Both strands of a hoist's load chain pass through this part on their way to the chain wheel, and it must turn each link to the right attitude. The strands run 19.1 mm either side of the centre; links are 4 mm thick and 13.7 mm wide, and one strand pulls with up to 1.2 kN, often a few degrees off plumb because the load is pushed by hand. The pocket in the hoist's underside is 106 mm long with ends rounded to a 9 mm radius at the corners, 25.3 mm wide and 30 mm deep, with M5 threads in its floor 34 mm either side of the centre. Sixty are wanted a year.

Slanted steel links rub here on every lift, so the part is a replaceable block of 16MnCr5, case-hardened to 0.6 mm, and not a shape cut in the hoist body.

Each strand has a cross-shaped way of two 15 x 5.2 mm slots. A link has 1.3 mm to spare in width and 1.2 mm in thickness: it passes freely but cannot twist. A cone, 18 mm wide at the mouth and 5 mm deep, gathers links that arrive at a slant.

The block is sawn from flat bar, 88 x 25 x 30 mm. It sits flush in the pocket with 0.15 mm each side, and its square ends stop short of the pocket's rounded ones. An 8 mm pilot hole lets a broach cut each cross in two strokes before hardening. At the mouth, 3.1 mm of metal remains between cone and screw hole.

The part in build123d (millimetres):

```python
"""Chain entry, drawn upside down: the origin lies on the pocket's floor, midway between the strands, and the mouths face up."""

import math
from build123d import *

CLEAR = {3: 3.4, 4: 4.5, 5: 5.5, 6: 6.6, 8: 9, 16: 16.5, 20: 22}
CHAIN_PITCH, POCKETS = 12, 5  # load chain 4 x 12
CHAIN_R = CHAIN_PITCH * POCKETS / math.pi
ENTRY_L = 88
ENTRY_W = 25
ENTRY_H = 30
ENTRY_SCREWS = (-34, 34)
LINK_WAY, WIRE_WAY, ENTRY_PILOT, ENTRY_FUNNEL = 15, 5.2, 8, 18  # a cross for links 13.7 wide and 4 thick
Z = Vector(0, 0, 1)
ON = (Align.CENTER, Align.CENTER, Align.MIN)
UNDER = (Align.CENTER, Align.CENTER, Align.MAX)
CUT = Mode.SUBTRACT


def bosses(spots, way, diameter, length, mode=Mode.ADD):
    with Locations(*[Plane(spot, z_dir=way).location for spot in spots]):
        Cylinder(diameter / 2, length, align=ON, mode=mode)


def holes(spots, way, diameter, depth):
    bosses(spots, way, diameter, depth, CUT)


def lead_ins(spots, way, diameter, size=0.5):
    with Locations(*[Plane(spot, z_dir=way).location for spot in spots]):
        Cone(diameter / 2 + size, diameter / 2, size, align=ON, mode=CUT)


mouths = [(x, 0, ENTRY_H) for x in (-CHAIN_R, CHAIN_R)]
with BuildPart() as entry:
    Box(ENTRY_L, ENTRY_W, ENTRY_H, align=ON)
    holes(mouths, -Z, ENTRY_PILOT, ENTRY_H)
    lead_ins(mouths, -Z, ENTRY_PILOT, (ENTRY_FUNNEL - ENTRY_PILOT) / 2)
    with Locations(*mouths):
        Box(LINK_WAY, WIRE_WAY, ENTRY_H, align=UNDER, mode=CUT)
        Box(WIRE_WAY, LINK_WAY, ENTRY_H, align=UNDER, mode=CUT)
    holes([(x, 0, 0) for x in ENTRY_SCREWS], Z, CLEAR[5], ENTRY_H)

result = entry.part
```
